Each of a toy dog's four legs ends in a hollow cuff, and a paw with visible toes must hang from it and house a roller; one paw should serve all four legs, 800,000 a year. With the datum on the cuff's underside, 2 mm outside the leg's seam, the cuff has a floor slot 10.9 mm long and 6.2 mm wide, its middle 1 mm back, and a cross boss 6.8 mm thick whose axis lies 8.5 mm up and 1 mm back, with a radius of 7 mm free round it. The roller is 10 mm wide on tyres of 11 mm, with 2 mm stub axles that reach 7.3 mm to each side, 11 mm down and 6 mm back; rear paws also hold a pawl on like stubs, 11 mm down and 1.3 mm forward, a sole, held by one ST2.2 × 6.5 tapping screw 6 mm forward, closes the paw from 12.1 mm down, the floor is 16.5 mm down, and a child may push the paw sideways with 20 N.

The paw hangs on the cuff's boss by an arch, trapped when the leg is closed, so it needs no screw of its own. The arch is about 6 mm thick, with a 7.1 mm opening. A sideways push at floor level bends its two feet with 20 × 16.5 = 330 N mm, about 17 MPa on their 19 mm³.

The mould's core comes from below, through a window in the paw's top, and forms the opening without a slide. The same straight core shapes the inside, so the wall is 1.5 to 1.9 mm at the rim, less in the toe creases, and thicker where the paw bulges.

Two ribs beside the roller have slots, open downward, for its stubs and for the pawl's. Roller and pawl drop in and the sole keeps them there. Front paws leave the pawl's slots empty, which saves a second mould.

A post takes the sole's screw. Creases 1 mm deep draw the toes. ABS, injection moulded, suits screw, arch and surface.

CAD program (FreeCAD, mm):

```python
"""Paw."""

import math
import FreeCAD as App
import Part
from FreeCAD import Vector

RIB = 1.2
DRAFT = 0.6
PILOT = 1.7
BOSS = 4.4
WELL_BOSS = 7.0
PAW_ROWS = ((-13.5, 15.3, -21.2, 14.2, -3, 2.8, 2.6), (-12.5, 16.4, -22.5, 15.4, -3, 2.8, 2.6), (-8, 17, -23.3, 16, -3, 2.8, 2.6),
            (-3.5, 15.5, -22, 15.5, -3, 2.8, 2.6), (-0.8, 13.8, -18.5, 14.2, -2, 2.8, 2.6), (0, 11.5, -14, 12, -1, 2.8, 2.6))
PAW_ROOM_ROWS = ((-13.5, 13.5, -19.3, 12.7, -3, 2.8, 2.6), (-9, 13.4, -19.2, 12.6, -3, 2.8, 2.6), (-3.5, 13.2, -18.9, 12.4, -3, 2.8, 2.6), (-1.6, 11.3, -14, 11, -2, 2.8, 2.6))
CUFF_SCREW = (1, 8.5)
TOES, TOE_DEEP, TOE_WIDE = (24, 62, 122), 1.0, 6  # creases, in degrees from straight ahead
PAW_SEAM = (0.4, 0.2)  # wide, deep; the seam along the middle of each paw is a groove in one moulding
ARCH_THICK = 6
ARCH_WALL = 1.8
SOLE_TOP = -12.1
SOLE_BOTTOM = PAW_ROWS[0][0]
SOLE_SCREW_Y = -6
ROLLER_AT = (6, -11)
ROLLER_WIDE = 10
STUB_D = 2
STUB_END = 7.3
PAWL_REACH = 7.3
RUN = 0.2
PAWL_AT = (ROLLER_AT[0] - PAWL_REACH, ROLLER_AT[1])


def slope(angle):
    return math.tan(math.radians(angle))


def inset(rows, wall, outward):
    """The rows of the surface that lies wall inside these, open at the first row. outward: the way in which each size grows."""
    start, end = rows[0][0], rows[-1][0]
    way, moved = math.copysign(1, end - start), []
    for k, row in enumerate(rows):
        along = (row[0] - start) / (end - start)
        shift = -wall * along
        before, after = rows[max(k - 1, 0)], rows[min(k + 1, len(rows) - 1)]
        sizes = list(row)
        sizes[0] += way * shift
        for i, sign in enumerate(outward, 1):
            flare = sign * (after[i] - before[i]) / abs(after[0] - before[0])
            sizes[i] -= sign * (wall * math.hypot(1, flare) - shift * flare)
        moved.append(sizes)
    return moved


def faired(rows):
    """Rows along the cubic B-spline that has these as its control points, closest at its ends."""
    spans = len(rows) - 3
    knots = [0] * 3 + list(range(spans + 1)) + [spans] * 3
    count, fine = max(3 * spans, 8), []
    for t in (spans * (0.2 * k / count + 0.8 * math.sin(math.pi * k / count / 2) ** 2) for k in range(count + 1)):
        span = min(int(t), spans - 1)
        points = list(rows[span:span + 4])
        for level in (1, 2, 3):
            for j in range(3, level - 1, -1):
                share = (t - knots[span + j]) / (knots[span + j + 4 - level] - knots[span + j])
                points[j] = [a + (b - a) * share for a, b in zip(points[j - 1], points[j])]
        fine.append(points[3])
    return fine


def oval(angle, full):
    """A point of the unit superellipse."""
    c, s = math.cos(math.radians(angle)), math.sin(math.radians(angle))
    r = (abs(c) ** full + abs(s) ** full) ** (-1 / full)
    return r * c, r * s


def ring(z, half, y0, y1, mid, above, below, creases=()):
    """A closed section across z. creases: the angles from -y at which it is pinched, on both sides."""
    count, points = 72 if creases else 32, []
    for angle in (360 * k / count for k in range(count)):
        c, s = oval(angle - 90, above if 90 < angle < 270 else below)
        pinch = 1 - sum(TOE_DEEP / half * math.exp(-((min(angle, 360 - angle) - crease) / TOE_WIDE) ** 2) for crease in creases)
        points.append(Vector(half * c * pinch, mid + s * pinch * (y1 - mid if s > 0 else mid - y0), z))
    curve = Part.BSplineCurve()
    curve.interpolate(Points=points, PeriodicFlag=True, Parameters=[float(k) for k in range(count + 1)])
    return Part.Wire([curve.toShape()])


def stack(rows, wall=0, creases=()):
    """A solid lofted along z, cut square at its first row and at its last."""
    rows = inset(rows, wall, (1, -1, 1))
    return Part.makeLoft([ring(*row, creases) for row in faired(rows)], True, False, False, 8)


def post(d, z0, z1, x=0, y=0):
    """A round post, d across at z0 and wider by its draft toward z1."""
    long = abs(z1 - z0)
    return Part.makeCone(d / 2, d / 2 + long * slope(DRAFT), long, Vector(x, y, z0), Vector(0, 0, z1 - z0))


def pilot(mouth, end, x=0, y=0):
    """A hole for a tapping screw, a little wider at the mouth."""
    return post(PILOT + 0.05 - 2 * min(abs(end - mouth), 10) * slope(DRAFT), end, mouth, x, y)


def block(wide, long, z0, z1, x=0, y=0, draft=DRAFT):
    """A rib, pad or pocket, wide x long at z0 and larger by its draft toward z1."""
    ends = []
    for z, more in ((z0, 0), (z1, abs(z1 - z0) * slope(draft))):
        a, b = wide / 2 + more, long / 2 + more
        corners = [Vector(x + i * a, y + j * b, z) for i, j in ((-1, -1), (1, -1), (1, 1), (-1, 1))]
        ends.append(Part.makePolygon(corners + corners[:1]))
    return Part.makeLoft(ends, True, True)


def vault(y, z, half, rise, foot, bottom):
    """An arched profile across x, on feet at the bottom, ARCH_THICK to each side of the middle."""
    x = -ARCH_THICK
    right, left = Vector(x, y + half, z), Vector(x, y - half, z)
    top = Part.Arc(right, Vector(x, y, z + rise), left).toShape()
    sides = Part.makePolygon([left, Vector(x, y - foot, bottom), Vector(x, y + foot, bottom), right])
    return Part.Face(Part.Wire([top] + sides.Edges)).extrude(Vector(2 * ARCH_THICK, 0, 0))


def arch_opening():
    """The cuff's boss passes through it. The core forms it, through a window in the top of the paw."""
    (y, z), r = CUFF_SCREW, WELL_BOSS / 2 + 0.05
    opening = vault(y, z, r, r, r + 0.15, -3)
    return opening.common(block(ARCH_THICK - 0.1, 4 * r, z + 2 * r, -3, 0, y))


def pin_slot(y, z):
    """An upright slot for the stubs of a pin, through both ribs."""
    x, r = -STUB_END, (STUB_D + RUN) / 2
    a, b = Vector(x, y + r, z + 1), Vector(x, y - r, z + 1)
    c, d = Vector(x, y - r, z - 1), Vector(x, y + r, z - 1)
    outline = Part.Wire([
        Part.Arc(a, Vector(x, y, z + 1 + r), b).toShape(),
        Part.LineSegment(b, c).toShape(),
        Part.Arc(c, Vector(x, y, z - 1 - r), d).toShape(),
        Part.LineSegment(d, a).toShape(),
    ])
    return Part.Face(outline).extrude(Vector(2 * STUB_END, 0, 0))


(arch_y, arch_z), (pin_y, pin_z), arch_r = CUFF_SCREW, ROLLER_AT, WELL_BOSS / 2 + ARCH_WALL

arch = vault(arch_y, arch_z, arch_r - 0.1, arch_r, arch_r, -0.5)
arch = arch.common(block(ARCH_THICK - 0.35, 4 * arch_r, arch_z + arch_r + 1, -1, 0, arch_y))

room = stack(PAW_ROOM_ROWS)
room = room.cut(post(BOSS, SOLE_TOP, 0, 0, SOLE_SCREW_Y))
for hand in (1, -1):
    room = room.cut(block(RIB + 0.2, 20, SOLE_TOP, 0, hand * (ROLLER_WIDE / 2 + 1.1), pin_y))

seam = block(PAW_SEAM[0], 60, SOLE_BOTTOM, 0, draft=0)
seam = seam.cut(stack(PAW_ROWS, PAW_SEAM[1], creases=TOES))
seam = seam.cut(block(2, 2 * arch_r + 2, -1, 0, 0, arch_y, draft=0))

paw = stack(PAW_ROWS, creases=TOES)
paw = paw.cut(seam)
paw = paw.fuse(arch)
paw = paw.cut(room).cut(arch_opening())
paw = paw.cut(pilot(SOLE_TOP, -3, 0, SOLE_SCREW_Y))
for y in (pin_y, PAWL_AT[0]):
    paw = paw.cut(pin_slot(y, pin_z - 1.05))

result = paw.removeSplitter()
Part.show(result)
```
